- Middle gear of a small gearmotor's train. The same part serves at two places, each a 32:13 step, so 80,000 a year are needed.
- Turns freely on a fixed or turning steel spindle of 2.5 mm.
- Driven by a 13-tooth pinion and drives a 32-tooth wheel, both 11.25 mm away; module 0.5, 20 degrees. That pinion is shifted by +0.25 of a module, that wheel by -0.25.
- Heights from the lower thrust face, good for both places: the driving pinion reaches up to 1.9 mm; the driven wheel lies between 2.05 and 4.45 mm.
- Upper thrust face at 4.7 mm. The lower face is 5 to 8 mm across, the upper at least 5 mm.
- Worst load, motor stalled: 10 N on the small teeth over 2.4 mm of face, 4 N on the large ones.
- Greased, enclosed, indoors.

Using one gear at both places saves a mould, provided its two toothed bands fit both sets of heights. The wheel's 1.6 mm face stays below the 1.9 mm limit. The pinion runs from there to the top at 4.5 mm, which leaves 0.2 mm of end play.

Thirteen teeth at 20 degrees would be undercut unless shifted by at least 0.24 of a module. I shift the pinion by +0.25 and the wheel by -0.25, so the centre distance stays at 11.25 mm.

At stall the small teeth see 10 / (2.4 x 0.5 x 0.3) = 28 MPa, with 0.3 as form factor. Moulded acetal takes that, and needs no bush on steel. The bore is 2.65 mm, with a lead-in at the back, and 1.4 mm of wall remains under the pinion's teeth.

A torn gate leaves a stub, which must not rub on a thrust face. The gate therefore sits 5.2 mm off centre, in a well 0.4 mm deep.

CAD program (CadQuery, mm):

```python
"""Compound gear."""

import math
import cadquery as cq

MODULE, PRESSURE_ANGLE, BACKLASH = 0.5, 20, 0.08
PINION_TEETH = 13
WHEEL_TEETH = 32
PINION_SHIFT = 0.25
GEAR_BORE = 2.65
GEAR_LEAD = 0.3
WHEEL_FACE, GEAR_L = 1.6, 4.5
GATE_R, GATE_WELL, GATE_STUB = 5.2, (2.2, 0.4), (0.9, 0.3)  # each wheel is gated in a well in its back, outside the thrust faces


def polar(radius, angle):
    return radius * math.cos(angle), radius * math.sin(angle)


def half_tooth(teeth, shift, radius):
    """Half the angle that an involute tooth takes up at that radius."""
    pitch, angle = MODULE * teeth / 2, math.radians(PRESSURE_ANGLE)
    local = math.acos(min(1, pitch * math.cos(angle) / radius))
    at_pitch = (math.pi / 2 + 2 * shift * math.tan(angle)) / teeth - BACKLASH / (4 * pitch)
    return at_pitch + math.tan(angle) - angle - math.tan(local) + local


def gear_outline(teeth, shift):
    """Involute teeth, the first one pointing to +y."""
    pitch, angle = MODULE * teeth / 2, math.radians(PRESSURE_ANGLE)
    base, tip, root = pitch * math.cos(angle), pitch + MODULE * (1 + shift), pitch - MODULE * (1.25 - shift)
    start = max(base, root)
    middle = (start + tip) / 2

    def half(radius):
        return half_tooth(teeth, shift, radius)

    outline = cq.Workplane("XY")
    for k in range(teeth):
        mid = math.pi / 2 + 2 * math.pi * k / teeth
        foot = polar(root, mid - half(root))
        outline = outline.lineTo(*foot) if k else outline.moveTo(*foot)
        if base > root:
            outline = outline.lineTo(*polar(base, mid - half(base)))
        outline = (
            outline
            .threePointArc(polar(middle, mid - half(middle)), polar(tip, mid - half(tip)))
            .lineTo(*polar(tip, mid + half(tip)))
            .threePointArc(polar(middle, mid + half(middle)), polar(start, mid + half(start)))
        )
        if base > root:
            outline = outline.lineTo(*polar(root, mid + half(root)))
    return outline.close()


def gate_well():
    """The hollow in a wheel's back, which lies on z = 0, round the stub that the torn gate leaves."""
    diameter, depth = GATE_WELL
    stub_diameter, stub_height = GATE_STUB
    return (
        cq.Workplane("XZ")
        .polyline([
            (0, 0),
            (diameter / 2, 0),
            (diameter / 2 - depth / 2, depth),
            (stub_diameter / 2 + 0.02, depth),
            (stub_diameter / 2, depth - stub_height),
            (0, depth - stub_height),
        ])
        .close()
        .revolve(360, (0, 0), (0, 1))
        .translate((GATE_R, 0, 0))
    )


wheel = gear_outline(WHEEL_TEETH, -PINION_SHIFT).extrude(WHEEL_FACE)
pinion = gear_outline(PINION_TEETH, PINION_SHIFT).extrude(GEAR_L)
lead = cq.Workplane(obj=cq.Solid.makeCone(GEAR_BORE / 2 + GEAR_LEAD, GEAR_BORE / 2, GEAR_LEAD))

result = (
    wheel.union(pinion)
    .faces(">Z").workplane(origin=(0, 0, 0))
    .hole(GEAR_BORE)
    .cut(lead)
    .cut(gate_well())
)
```
